Nitrogen at up to 6.9 bar gauge enters a mass flow controller through this end fitting, which spreads it from a 12 mm tube to the body's 22.4 mm bore and comes off once a year so that the screen can be changed. Taking the joint face and gas axis as datum, it seals on the flat end of a 38.1 mm square body with a 26 x 2 mm O-ring, keeps in a 23.8 mm screen that lies flush in that end, and is held by four 1/4-28 screws, 25.4 mm long with 2 mm lock washers, on a 28.6 mm square into threads 9 mm deep. On its outer face it receives the inlet flange's tube, 15 mm outside with a spigot 13.95 mm in diameter and 3 mm long; the yearly need is 1,500.

Screw length sets the thickness. With 16 mm of block and a 2 mm washer, a 25.4 mm screw reaches 7.4 mm into the body's 9 mm thread. The joint pushes with 0.69 × π/4 × 30.8² = 514 N at 6.9 bar, or 129 N a screw.

The gas side opens to 22 mm for a depth of 6 mm. A 118° cone, the shape of a drill point, then narrows it to the 12 mm passage, so the jet starts to spread before it meets the screen. The 22 mm mouth also overlaps the screen by 0.9 mm all round and keeps it in its recess.

The O-ring groove is 1.5 mm deep, which squeezes the 2 mm cord by 25% and lets the faces meet metal to metal. A 14 mm socket, 3 mm deep, centres the flange tube for welding.

The block is milled to 37 mm square from a slice of 316L bar, and passivated after welding.

The part in FreeCAD (millimetres):

```python
"""Inlet block."""

from math import radians, tan

import FreeCAD as App
import Part
from FreeCAD import Vector

M2_5 = (2.5, 0.45)
M3 = (3, 0.5)
M4 = (4, 0.7)
UNF_10 = (4.83, 0.794)
UNF_QUARTER = (6.35, 0.907)
CLEAR = {M2_5: 2.9, M3: 3.4, M4: 4.5, UNF_10: 5.2, UNF_QUARTER: 6.7}
EDGE = 0.3
BOLT_PITCH = 28.6
BORE = 22
GLAND_D = 28
GLAND_W = 2.8
GLAND_DEPTH = 1.5
FITTING = 37
INLET_T = 16
STUB_BORE, SOCKET_D, SOCKET_DEPTH, MOUTH_DEPTH = 12, 14, 3, 6


def bolt_square():
    p = BOLT_PITCH / 2
    return [Vector(x, y, 0) for x in (-p, p) for y in (-p, p)]


def gland():
    """The groove of a joint's O-ring, up from z = 0."""
    outer = Part.makeCylinder((GLAND_D + GLAND_W) / 2, GLAND_DEPTH)
    inner = Part.makeCylinder((GLAND_D - GLAND_W) / 2, GLAND_DEPTH)
    return outer.cut(inner)


def fitting_holes(top):
    """Passage, stub socket, screw holes and gland of an end fitting that seals on z = 0."""
    holes = [
        Part.makeCylinder(STUB_BORE / 2, top),
        Part.makeCylinder(SOCKET_D / 2, SOCKET_DEPTH, Vector(0, 0, top - SOCKET_DEPTH)),
    ]
    for p in bolt_square():
        holes.append(Part.makeCylinder(CLEAR[UNF_QUARTER] / 2, top, p))
    holes.append(gland())
    return holes


block = Part.makeBox(FITTING, FITTING, INLET_T, Vector(-FITTING / 2, -FITTING / 2, 0))
block = block.makeChamfer(EDGE, [e for e in block.Edges if e.BoundBox.ZLength > INLET_T / 2])
block = block.makeChamfer(EDGE, [e for e in block.Edges if e.BoundBox.ZLength < INLET_T / 2])
for hole in fitting_holes(INLET_T):
    block = block.cut(hole)

# diffuser
mouth = Part.makeCylinder(BORE / 2, MOUTH_DEPTH)
cone = Part.makeCone(BORE / 2, 0, BORE / 2 / tan(radians(59)), Vector(0, 0, MOUTH_DEPTH))
block = block.cut(mouth.fuse(cone))

result = block
Part.show(result)
```
